This is the ring that a microscope user turns between finger and thumb to match an objective to the floor of a culture vessel. Sixty degrees cover floors of 0 to 2 mm.

Datum is the top edge of the fixed sleeve below, 31.7 mm in diameter, with index marks at −120°, 0° and 120°. A brass drive ring, 28.96 mm outside, stands from 0 to +11 and turns with the collar. It has a 1.7 mm pocket at +9.2, −36° with the collar at zero, floor at radius 13.8, for an M1.6 x 2.5 set screw. Another fixed sleeve begins at +12.1.

Turning takes up to 80 N·mm, and 300 N·mm if the objective is screwed in by this ring. The scale must be readable from any side, with a mark for 0.17 mm cover glass. It turns counterclockwise, seen from above, for thicker floors. Limit: 38 mm diameter. Our finest hob is module 0.3. Ethanol wipes; 1,500 a year.

Grip and scale share 11.5 mm of height, from +0.2 to +11.7, clear of both fixed sleeves. The scale takes the lower 7.1 mm, next to the index marks, and the grip the rest.

At 34 mm diameter, 80 N·mm needs only 4.7 N at the rim. The grip is 111 straight teeth cut with the module 0.3 hob, a pitch of 0.96 mm. Their roots lie at 32.65 mm, just above the 32.3 mm top of the scale, so the hob runs out without touching it.

Each scale covers 60 degrees, so three fit round the ring and one index mark is always within 60 degrees of the reader. The eleven V ticks are 0.25 mm deep at the middle of the scale and 0.22 mm at its ends, with longer ones at 0.17 and 1.2 mm; figures still have to be painted on.

The set screw sits among the teeth, where the wall is thickest, and ends just below their roots. In its close pocket it carries the torque and sets the collar's height. The ring is turned from 6061 aluminium, then hobbed, engraved, tapped and anodised.

The part in FreeCAD (millimetres):

```python
"""Collar. Its lower edge is z = 0, at +0.2 from the datum; COLLAR_Z and COLLAR_SCREW_Z count from 17.5 below the datum."""

import FreeCAD as App
import Part
from FreeCAD import Vector
from math import cos, radians, sin, tan

EDGE = 0.2
SWING, GLASS_RANGE, SCALES = 60, 2, 3
INDEX_AT = -120
DRIVE_D = 29
WAIST_D = 31.7
COLLAR_Z, COLLAR_L, SCALE_L, SCALE_TOP_D = 17.7, 11.5, 7.1, 32.3
KNURL_D, KNURL_EDGE, KNURL_ROOT, KNURL_FLANK = 34, 0.4, 0.16, 25
KNURL_MODULE, KNURL_TEETH = 0.3, 111
TICKS = {0: 1.5, 0.17: 2.2, 0.4: 1.3, 0.6: 1.3, 0.8: 1.3, 1: 1.3, 1.2: 2.2, 1.4: 1.3, 1.6: 1.3, 1.8: 1.3, 2: 1.3}
TICK_DEEP = 0.25
TICK_VEE = 60
SMALL_SCREW = 1.6
COLLAR_SCREW_Z = 26.7
COLLAR_SCREW_AT = -36
COLLAR_SINK = 2.4

AXIS = Vector(0, 0, 1)


def polygon(points):
    """A face with these corners."""
    return Part.Face(Part.makePolygon(points + points[:1]))


def section(outside, inside):
    """Half section of a turned piece. Outlines are (diameter, z)."""
    # on the -x side, where the seam falls into a knurl gap and a scale line
    return polygon([Vector(-d / 2, 0, z) for d, z in outside + inside[::-1]])


def radial(angle, z, r=0):
    """A placement that looks outward from the axis, with its y along the axis."""
    out = Vector(cos(radians(angle)), sin(radians(angle)), 0)
    return App.Placement(out * r + Vector(0, 0, z), App.Rotation(AXIS, angle + 90) * App.Rotation(Vector(1, 0, 0), 90))


def on_cone(outside, angle, z):
    """A placement that looks outward from the cone that an outline has after its first edge."""
    (d0, z0), (d1, z1) = outside[1:3]
    return radial(angle, z, (d0 + (d1 - d0) * (z - z0) / (z1 - z0)) / 2)


def tick(outside, heights, angle, facing):
    """The two ends of a line's floor, sunk into that cone from the side 'facing'."""
    return [on_cone(outside, angle, z).Base - radial(facing, 0, TICK_DEEP).Base for z in heights]


def vee_cut(start, end, facing):
    """What a pointed cutter that comes from the angle 'facing' takes away between two points."""
    reach = 3 * TICK_DEEP
    half = reach * tan(radians(TICK_VEE / 2))
    vee = polygon([Vector(0, 0, 0), Vector(reach, -half, 0), Vector(reach, half, 0)])
    return vee.rotated(Vector(0, 0, 0), AXIS, facing).translated(start).extrude(end - start)


COLLAR_OUT = [
    (WAIST_D - EDGE, 0), (WAIST_D, EDGE / 2), (SCALE_TOP_D, SCALE_L), (KNURL_D - 2 * KNURL_EDGE, SCALE_L),
    (KNURL_D, SCALE_L + KNURL_EDGE), (KNURL_D, COLLAR_L - EDGE), (KNURL_D - 2 * KNURL_EDGE, COLLAR_L)]
COLLAR_IN = [(DRIVE_D, 0), (DRIVE_D, COLLAR_L)]
INDEX_FACING = [INDEX_AT + i * 360 / SCALES for i in range(SCALES)]
SCALE_FACING = [angle - SWING / 2 for angle in INDEX_FACING]
COLLAR_HOLE = radial(COLLAR_SCREW_AT, COLLAR_SCREW_Z - COLLAR_Z, KNURL_D / 2)


def screw_hole(plane, d, sink):
    """What tap and countersink take out of one wall."""
    half = polygon([
        Vector(0, 0, -4), Vector(d / 2, 0, -4), Vector(d / 2, 0, (d - sink) / 2), Vector(sink / 2 + 1, 0, 1),
        Vector(0, 0, 1)])
    hole = half.revolve(Vector(0, 0, 0), AXIS, 360)
    # turned so that the seam of the countersink falls into a knurl gap
    hole.Placement = plane * App.Placement(Vector(0, 0, 0), App.Rotation(AXIS, 45))
    return hole


def scale_lines(facing):
    return [tick(COLLAR_OUT, (0, length), facing + SWING * (0.5 - glass / GLASS_RANGE), facing) for glass, length in TICKS.items()]


collar = section(COLLAR_OUT, COLLAR_IN).revolve(Vector(0, 0, 0), AXIS, 360)

# the gaps of the knurl
half = KNURL_ROOT / 2 + 0.8 * tan(radians(KNURL_FLANK))
root = KNURL_D / 2 - 2.25 * KNURL_MODULE
gap = polygon([
    Vector(root, KNURL_ROOT / 2, SCALE_L), Vector(root, -KNURL_ROOT / 2, SCALE_L),
    Vector(root + 0.8, -half, SCALE_L), Vector(root + 0.8, half, SCALE_L)]).extrude(Vector(0, 0, COLLAR_L))
collar = collar.cut([gap.rotated(Vector(0, 0, 0), AXIS, (i + 0.5) * 360 / KNURL_TEETH) for i in range(KNURL_TEETH)])

collar = collar.cut([vee_cut(*line, facing) for facing in SCALE_FACING for line in scale_lines(facing)])
collar = collar.cut(screw_hole(COLLAR_HOLE, SMALL_SCREW, COLLAR_SINK))

result = collar
Part.show(result)
```
